In a toy quadcopter, a slide-in cell lies under the flight board. One piece must house the cell from above and carry the board. Datum: craft centre, y to the rear, z from the ground, in mm.

- Cell: 25 wide, 8 high, from y -12.7 to 30.3, underside at z 60.6. It enters from the rear, must stop at the front and stay centred. It warms in use.
- Board: underside at z 72, rear edge at y 19.5, holes at (±18, ±15.5) for 1.4 screws. The body's posts end at z 69.2 under the same holes.
- Door pins: 3 across, on the line y 29.5, z 61.2, reaching x ±16.1. They must not lift when the door is pulled with 12 N.
- Door latch arms: forward to y 28.2, z 69 to 73, x from ±13.3 outward.
- The body's cheeks, upright walls behind the door pins: front edges at y 31.1, x from ±14.3 to ±15.8. The piece must end ahead of them.
- A mated plug pair, 10 x 6.4 x 4.4, needs a place above the cell's way.
- Needed: 100,000 a year.

I make this as one ABS moulding: a roof with short skirts, open below and behind. The roof's underside is at z 69.2, 0.6 mm over the cell. The front wall is the cell's stop. Six small guides hang beside the cell with about 0.4 mm of play a side, so it slides on narrow ribs and not on whole walls.

Four lugs reach out to the board's holes. Each rests on a body post at 69.2 and carries a short sleeve up to 72, so one screw clamps board, bay and body together.

At the rear the side walls run down as toes to z 62.85. That is 0.15 mm over the door's pins, which can turn but not rise. Above the toes the walls are cut back to y 28.1 to free the latch arms.

A shallow tray on the roof, open to the rear, takes the plugs. The roof ahead of it has a 23 x 29.6 mm window, which airs the cell.

The part in FreeCAD (millimetres):

```python
"""Battery bay."""

import math
import FreeCAD as App
import Part
from FreeCAD import Vector

DRAFT = 0.7
WALL = 0.9
BELLY_Z = 58
FLOOR = BELLY_Z + WALL
CLEAR = 1.6
BOSS = 3.2
CELL_Y = 8.8
BAY_HALF, BAY_Y, BAY_ROOF, SKIRT_Z = 14.6, (-13, 28.1), 69.2, 65.4
DOOR_HALF = 14.3
DOOR_TOP = 76.5
DOOR_AXIS = (29.5, 61.2)
DOOR_PEG = 3
CHEEK_Y = DOOR_AXIS[0] + DOOR_PEG / 2 + 0.1
TRAY_Y, TRAY_HIGH = 19.9, 3  # the mated plugs lie on the bay's roof, above the cell's way
BOARD_Z = 72
BOARD_HOLES = [(x, y) for x in (-18, 18) for y in (-15.5, 15.5)]


def pin(d, root, tip, draft=DRAFT):
    """An upright boss or core pin, d across at its tip and wider toward its root."""
    base, long = Vector(0, 0, root), tip - root
    if not draft:
        return Part.makeCylinder(d / 2, long, base)
    return Part.makeCone(d / 2 + long * math.tan(math.radians(draft)), d / 2, long, base)


def rib(long, wide, root, tip, draft=DRAFT):
    """An upright rib or block, long by wide at its tip and larger toward its root."""
    more = abs(tip - root) * math.tan(math.radians(draft))
    wires = []
    for x, y, z in ((long / 2 + more, wide / 2 + more, root), (long / 2, wide / 2, tip)):
        wires.append(Part.makePolygon([Vector(-x, -y, z), Vector(x, -y, z), Vector(x, y, z), Vector(-x, y, z), Vector(-x, -y, z)]))
    return Part.makeLoft(wires, True, True)


def slot(center, point, wide, z, high):
    """An upright slot about center, with the middle of one round end at point."""
    c, p, r = Vector(center[0], center[1], z), Vector(point[0], point[1], z), wide / 2
    q = c * 2 - p
    along = (p - c).normalize() * r
    side = Vector(-along.y, along.x, 0)
    wire = Part.Wire([
        Part.Arc(p + side, p + along, p - side).toShape(),
        Part.LineSegment(p - side, q - side).toShape(),
        Part.Arc(q - side, q - along, q + side).toShape(),
        Part.LineSegment(q + side, p + side).toShape(),
    ])
    return Part.Face(wire).extrude(Vector(0, 0, high))


def bay_relief():
    """Room for the door's latches, above the toes that hold its pegs down."""
    return rib(40, 8, DOOR_TOP, DOOR_AXIS[1] + DOOR_PEG / 2 + 1.5, 0.55).translated(Vector(0, BAY_Y[1] + 4, 0))


front, rear, top = BAY_Y[0], CHEEK_Y - 0.3, BAY_ROOF + WALL
bay = rib(2 * (BAY_HALF + WALL) - 0.1, rear - front + WALL - 0.1, top, DOOR_AXIS[1] + DOOR_PEG / 2 + 0.15, 0.55)
bay = bay.translated(Vector(0, (front - WALL + rear) / 2, 0))
room = rib(2 * BAY_HALF - 0.1, rear - front + 3.8, FLOOR - 1, BAY_ROOF, 0.55)
bay = bay.cut(room.translated(Vector(0, (front + rear) / 2 + 2, 0)))

# guides for the cell
guide = rib(2, 1.1, BAY_ROOF + 0.1, SKIRT_Z, 0.55)
guides = [guide.translated(Vector(x, y, 0)) for x in (-13.9, 13.9) for y in (front + 6, CELL_Y, BAY_Y[1] - 0.4)]
bay = bay.fuse(guides).removeSplitter()

# ahead of the toes the walls are skirts
bay = bay.cut(rib(40, 50, FLOOR - 1, SKIRT_Z).translated(Vector(0, BAY_Y[1] - 29, 0)))

# tray for the plugs, open to the door; the latches' tips stop on its sides
tray = rib(2 * DOOR_HALF, 10, top, top + TRAY_HIGH, 0.55)
bay = bay.fuse(tray.translated(Vector(0, TRAY_Y + 5, 0))).removeSplitter()
tray_room = rib(2 * (DOOR_HALF - WALL), 10, top + TRAY_HIGH, top, 0.55)
bay = bay.cut(tray_room.translated(Vector(0, TRAY_Y + 5 + WALL, 0)))
bay = bay.cut(bay_relief())

lugs = [slot((x - math.copysign(1.4, x), y + 1.4 * (y < 0)), (x, y), 4.4, BAY_ROOF, WALL) for x, y in BOARD_HOLES]
bay = bay.fuse(lugs).removeSplitter()
boss, hole = pin(BOSS + 0.2, BAY_ROOF, BOARD_Z), pin(CLEAR, BAY_ROOF - 1, BOARD_Z + 1, 0)
bay = bay.fuse([boss.translated(Vector(x, y, 0)) for x, y in BOARD_HOLES]).removeSplitter()
bay = bay.cut([hole.translated(Vector(x, y, 0)) for x, y in BOARD_HOLES])

# airs the cell
vent = Part.makeBox(23, 29.6, 2, Vector(-23 / 2, 3.8 - 29.6 / 2, BAY_ROOF - 0.5))
vent = vent.makeFillet(3, [e for e in vent.Edges if e.BoundBox.ZLength > 1])
bay = bay.cut(vent)

result = bay.removeSplitter()
Part.show(result)
```
